Three hollow actuators drive nested shafts in a robot's lift, and one upright plate must hold their carriers on a common axis and join them to the linear guides. Heights count from the lowest carrier's underside: two shelves 14 high start at 0 and 137 and a head 58 high at 275, all 146 wide with backs 64 mm behind the shaft axis, each with a Ø5 dowel 4 mm proud at mid-width and mid-height and M6 screws 66.5 mm to each side, at 7, 144, 285, 304 and 323; four guide blocks, 34 wide, have their faces 76 mm behind the axis, centred at ±36 and at 95 and 295, with M4 threads in 26 mm squares. Two aluminium cheeks, 64 mm deep and 10 thick, are bolted to the sides of head and shelves and join them. A stop dog hangs on the back at 195 by two M5 screws 19 apart, cables are clipped along both edges, and in service air lifts the shafts with 930 N against a ball screw 92 mm in front of them; 300 a year, in air at up to 40 °C.

The lift moves this plate, so it is 6061-T6, milled to 146 x 341 x 14: 1.8 kg, where steel would be 5.2.

Each carrier sits in a groove 2 mm deep, which sets its height and keeps it level; a dowel hole in the groove's floor sets it sideways. The shelves' grooves are 0.1 mm higher than the shelves, and the head's is open above. All grooves and dowel holes are cut in one set-up, and this puts the three actuators on one axis. Under the grooves remain 12 mm, just the distance between carriers and guides.

The air's load and the screw make a moment of 930 x 0.092 = 85 N m. The guide blocks, 200 mm apart, take it as 430 N a pair. Alone, the plate would bend between them and tilt the head by 85 000 x 200 / (3 x 69 000 x 33 400) = 0.0025 rad, or 0.14°. The two cheeks are 13 times as stiff and keep head and shelves in line, so they must be on before the air's load comes.

The upper guide blocks' M4 screws lie behind the head. Their counterbores are 6.5 deep, so the heads stay below the groove's floor and the head seats flat. The M6 threads stand outside the guide blocks, in the plate's margins. Three M4 threads in each edge take cable clips.

CAD program (CadQuery, mm):

```python
"""Carriage plate. Head and shelves sit in its grooves; its front face lies on the XZ plane.

z = 0 is its lower edge, 8 below the lowest carrier's underside. The constants give heights in the machine, where that underside is at 325.
"""

import cadquery as cq

DOWEL_D = 5
DOWEL_OUT = 4.5
PITCH = {2.5: 0.45, 3: 0.5, 4: 0.7, 5: 0.8, 6: 1, 8: 1.25, 16: 2}
CLEAR = {2.5: 2.9, 3: 3.4, 4: 4.5, 5: 5.5, 6: 6.6, 8: 9}
COUNTERBORE = {3: 6.5, 4: 8, 5: 10, 6: 11, 8: 15}


def pairs(*points):
    """Each point and its mirror image in the X axis."""
    return [(x, side * y) for x, y in points for side in (1, -1)]


def corners(x, y):
    return pairs((x, y), (-x, y))


TOP_Z = 719
TOP_T = 12
DECK_Z = TOP_Z + TOP_T
SEAT_FLOOR = 6
ADAPTER_T = 13
ADAPTER_Z = DECK_Z + SEAT_FLOOR
FLANGE_Z = ADAPTER_Z + ADAPTER_T
DISC_SEAT = 7
BELLOWS_L = 70
WELD_NECK = 4
BELLOWS_Z = FLANGE_Z + DISC_SEAT - WELD_NECK - BELLOWS_L
COLLAR_T = 12
BELLOWS_FOOT_T = 9
COLLAR_TOP = BELLOWS_Z - WELD_NECK - BELLOWS_FOOT_T
RAIL_X = 36
BLOCK_HOLES = corners(13, 13)
BLOCKS = [(side * RAIL_X, z) for side in (1, -1) for z in (420, 620)]
PLATE_W, PLATE_T, PLATE_Z, GROOVE = 146, 14, 317, 2  # carriage plate
EAR_X = 66.5
HEAD_H = 58
HEAD_LEVELS = (10, 29, 48)
HEAD_TOP = COLLAR_TOP - COLLAR_T
HEAD_Z = HEAD_TOP - HEAD_H
SHELF_T = 14
DOG_Z = 520
STOP_HOLES = (-9.5, 9.5)
NOSE = 12  # an actuator's output face above its mounting face
OUTPUT_Z = (HEAD_Z + NOSE, 474, 337)  # triples are outer, middle and inner shaft
CLIP_LEVELS = (350, 490, 590)


def sunk(size):
    """How deep a cap screw's head is let in."""
    return size + 0.5


def tap(body, plane, at, size, depth):
    """Blind tapped holes, drilled three pitches deeper than the thread."""
    return (
        body.copyWorkplane(cq.Workplane(plane))
        .pushPoints(at)
        .cboreHole(size - PITCH[size], size, depth, depth + 3 * PITCH[size])
    )


SHELF_Z = [z - NOSE for z in OUTPUT_Z[1:]]
EAR_LEVELS = [HEAD_Z + z for z in HEAD_LEVELS] + [z + SHELF_T / 2 for z in SHELF_Z]
CARRIER_DOWELS = [HEAD_Z + HEAD_H / 2] + [z + SHELF_T / 2 for z in SHELF_Z]  # bring the three actuators onto one axis
BLOCK_BOLTS = [(x + dx, z + dz) for x, z in BLOCKS for dx, dz in BLOCK_HOLES]
BLOCK_SINK = GROOVE + sunk(4)

# Sketch planes whose local y is the height in the machine
front = cq.Workplane("XZ", origin=(0, 0, -PLATE_Z))
groove_floor = cq.Workplane("XZ", origin=(0, GROOVE, -PLATE_Z))

plate = cq.Workplane("XY").box(PLATE_W, PLATE_T, HEAD_TOP - PLATE_Z, centered=(True, False, False))

for z, high in [(HEAD_Z, HEAD_H)] + [(z, SHELF_T) for z in SHELF_Z]:
    plate = (
        plate.copyWorkplane(front)
        .center(0, z + (high + 0.1) / 2)
        .rect(PLATE_W, high + 0.1)
        .cutBlind(-GROOVE)
    )

plate = (
    plate.copyWorkplane(front)
    .pushPoints(BLOCK_BOLTS)
    .cboreHole(CLEAR[4], COUNTERBORE[4], BLOCK_SINK)
    .copyWorkplane(front)
    .pushPoints([(x, DOG_Z) for x in STOP_HOLES])
    .cboreHole(CLEAR[5], COUNTERBORE[5], sunk(5))
    .copyWorkplane(front)
    .pushPoints([(side * EAR_X, z) for side in (1, -1) for z in EAR_LEVELS])
    .hole(6)
    .copyWorkplane(groove_floor)
    .pushPoints([(0, z) for z in CARRIER_DOWELS])
    .hole(DOWEL_D, DOWEL_OUT)
)

for side in (1, -1):
    edge = cq.Plane(
        origin=(side * PLATE_W / 2, PLATE_T / 2, -PLATE_Z),
        xDir=(0, side, 0),
        normal=(side, 0, 0),
    )
    plate = tap(plate, edge, [(0, z) for z in CLIP_LEVELS], 4, 8)

result = plate
```
